After its contacts touch, a switch's drive travels on by about 4 mm, the wipe, which shrinks as the contacts burn away. A fitter must be able to read it without tools, looking sideways through a port.

- This part hangs from a nut on the contact's push rod: M3 thread, 10 mm deep, nothing to project above it. An M3 locknut, 2.4 mm high, goes underneath.
- The drive's end block moves beside it. Open, the block's underside is 64 mm below the nut; closed, it is nearer by the wipe.
- The wipe must be reset when it falls below 3 mm.
- The zero must be adjustable at assembly.
- Block and hanging axis: the block's side is 3 mm from this part's axis. Seen through the port, the block stands beside this part, not in front of it, and its lower corners are rounded by 8 mm.
- The side plates of the drive's crank pass 8.2 mm in front of this part's axis and 8.2 mm behind it. Closed, their lower edge there is 0.8 mm below the block's underside, on the third pole 1.4 mm.
- The fitter looks up into the port from under the housing's edge, at 4° or more.
- 10,000 operations with hard stops; indoor air, no maintenance.
- 1,500 a year.

A plain pin shows the wipe: set level with the underside of an ear on the block when open, it stands out below by exactly that much when closed. Without the ear, which is given below, the fitter can't read it reliably.

The pin is 73 mm long: 64 mm down to the block's underside, 3 mm more to the ear's, and 6 mm in the nut. The M3 thread is 10 mm long, of which nut and locknut use 8.4 mm; the rest serves to set the zero. At 3 mm in diameter it clears the block's side by 1.5 mm.

Three grooves, 0.5 mm wide, begin 1, 2 and 3 mm from the lower end. With 4 mm of wipe all three lie below the ear's underside. When the third no longer does, the wipe is below 3 mm and must be reset. With a 70 mm pin, set level with the block's own underside, the fitter can't see this: the block is beside the pin, and what covers the grooves is the crank's side plate, 6.7 mm in front of it. Depending on how steeply he looks up, the third groove disappears at anything from 3.9 to 0.8 mm of wipe. So the block's designer is asked for a forked ear that straddles the pin: 10 mm wide, 4.5 mm out from the block's side, with a 5 mm slot and its underside 3 mm below the block's. The third groove disappears in the ear at 3 mm of wipe, in clear sight below the plates. As the slot leaves 1 mm in front of the pin, a steep look up shows the groove for up to 0.3 mm longer. The grooves are cut to 2.5 mm in diameter, so they cannot wear off like a printed mark.

It is turned from stainless steel 303, which cuts cleanly at this size and needs no plating that would fill the grooves.

The part in CadQuery (millimetres):

```python
"""Wipe gauge; z = 0 is its lower end, and the thread is at the top. Open, its lower end is set level with the underside of the end block's ear. Closed, it stands out by the wipe, which is reset when the third tick is no longer below that underside."""

import cadquery as cq

GAUGE_D = 3
GAUGE_L = 73
GAUGE_TICKS = (1, 2, 3)
TICK_W = 0.5
TICK_D = 2.5

r = GAUGE_D / 2
ticks = [c for z in GAUGE_TICKS for c in ((r, z), (TICK_D / 2, z), (TICK_D / 2, z + TICK_W), (r, z + TICK_W))]
gauge = (
    cq.Workplane("XZ")
    .polyline([(0, 0), (r, 0), *ticks, (r, GAUGE_L - 0.4), (r - 0.4, GAUGE_L), (0, GAUGE_L)])
    .close()
    .revolve(360, (0, 0), (0, 1))
)

result = gauge
```
